- First of two insulating layers behind a vacuum oven's chamber, which runs at up to 150 °C. A second layer, 25 mm thick, follows and should lie flat on it.
- Datum: the chamber's axis on the back's outer face, seen from the front.
- The back measures 306 x 281 mm over the walls. Insulation surrounds it, reaches 50 mm out from the walls and ends level with the datum face; cover those ends too.
- Two upright stiffeners, 25 mm wide, 25 mm high and 281 mm long, stand 50 mm left and right.
- Pipes of 10 and 8 mm come out 88 mm left, 94 mm up and 113 mm left, 117 mm up. Behind this layer both turn left and run past its edge.
- A probe's hexagon, 24 mm across flats, is 126 mm left and 102 mm down.
- Three 3 mm pins: 100 mm up, 100 mm down, 110 mm right.
- Two brackets, 16 mm wide, stand 100 mm left and right, with their tops 180.5 mm down.
- Fitted after all of these, straight from behind; 1,200 a year.

Everything on the chamber's back is already in place when this layer goes on, so one flat board must pass it all in a single straight push. Ceramic fibre board stands the heat and is cut flat on a routing table, with no tool to pay for.

It is 25 mm thick, level with the stiffeners, so the second layer lies flat. The stiffeners' steel carries heat through this layer, so over their 0.014 m² only the second layer insulates. With the back at 150 °C, the two layers together lose about 0.06 x (0.072 m² / 0.05 m + 0.014 m² / 0.025 m) x 110 K = 13 W. The outline, 406 x 381 mm, covers the ends of the surrounding insulation, so the joint there runs 50 mm sideways between flat faces, and not straight to the rear.

The pipes turn left behind the board, and plain holes could not pass over them. Each pipe therefore has a slit, 12 mm high, from the left edge to just past its port.

The stiffeners' windows and the brackets' notches have 2 mm of play on each side. Above the brackets it is 3.5 mm: with only 1.5 mm, the notches' 6 mm corners would touch the brackets' square ones. The notches are therefore 13.5 mm high instead of 11.5 mm, which leaves 1.3 mm at those corners. The probe's opening is 30 mm square, with rounded corners.

The part in CadQuery (millimetres):

```python
"""Rear inner insulation. It covers the whole back, round the two stiffeners and the probe's fitting.

Seen from the front, x is to the right and y up. z = 0 is the layer's rear face, 25 behind the datum; z = 25 lies on the chamber's back.
"""

import cadquery as cq

SIDES = (-1, 1)
HEIGHT = 438
FOOT_H = 32
MID_Z = FOOT_H + HEIGHT / 2
GAUGE_AT = (-207, 368)
CHAMBER_X = 68
CHAMBER_W = 300
CHAMBER_H = 275
WALL_T = 3
OUTER_W, OUTER_H = CHAMBER_W + 2 * WALL_T, CHAMBER_H + 2 * WALL_T
RIB = 25
BACK_RIB_X = 50
PROBE_AT = (-58, 149)
PUMP_PORT, GAUGE_PORT = (-20, 345), (-45, GAUGE_AT[1])  # x, z in the back wall
RAIL_X = 100
RAIL_TOP = 56
TOE_H = 12
BRACKET_W = 16
BRACKET_T = 2
SLAB_T = RIB
SLAB_NOTCH_R = 6
SLAB_SLOT = 12
SLAB_PLAY = 2
PROBE_HOLE = 30
SLAB_PINS = [(0, 100), (0, -100), (110, 0)]  # from the chamber's axis


def off_axis(xz):
    """A place as measured from the chamber's axis."""
    return (xz[0] - CHAMBER_X, xz[1] - MID_Z)


def rounded_block(width, height, radius, places):
    """Blocks as thick as the slab, with rounded corners, centred on the places."""
    return cq.Workplane("XY").pushPoints(places).rect(width, height).extrude(SLAB_T).edges("|Z").fillet(radius)


def rear_layer(*slits):
    """Both rear layers have holes for their pins and room for the brackets. A slit from the left passes each pipe, and each place given."""
    left = -OUTER_W / 2 - 2 * SLAB_T
    layer = (
        cq.Workplane("XY")
        .rect(OUTER_W + 4 * SLAB_T, OUTER_H + 4 * SLAB_T)
        .pushPoints(SLAB_PINS)
        .circle(1.5)
        .extrude(SLAB_T)
    )
    brackets = [(s * RAIL_X, RAIL_TOP - MID_Z) for s in SIDES]
    layer = layer.cut(
        # high enough for the round corners to clear the brackets' square ones
        rounded_block(BRACKET_W + 2 * SLAB_PLAY, 2 * (TOE_H + 2 * BRACKET_T + SLAB_PLAY), SLAB_NOTCH_R, brackets)
    )
    for x, z in map(off_axis, (PUMP_PORT, GAUGE_PORT, *slits)):
        layer = layer.cut(
            rounded_block(2 * (x - left) + SLAB_SLOT, SLAB_SLOT, SLAB_NOTCH_R - 0.5, [(left, z)])
        )
    return layer


ribs = [(s * BACK_RIB_X, 0) for s in SIDES]
wool = (
    rear_layer()
    .cut(rounded_block(RIB + 2 * SLAB_PLAY, OUTER_H + 2 * SLAB_PLAY, SLAB_NOTCH_R, ribs))
    .cut(rounded_block(PROBE_HOLE, PROBE_HOLE, 2 * SLAB_NOTCH_R, [off_axis(PROBE_AT)]))
)

result = wool
```
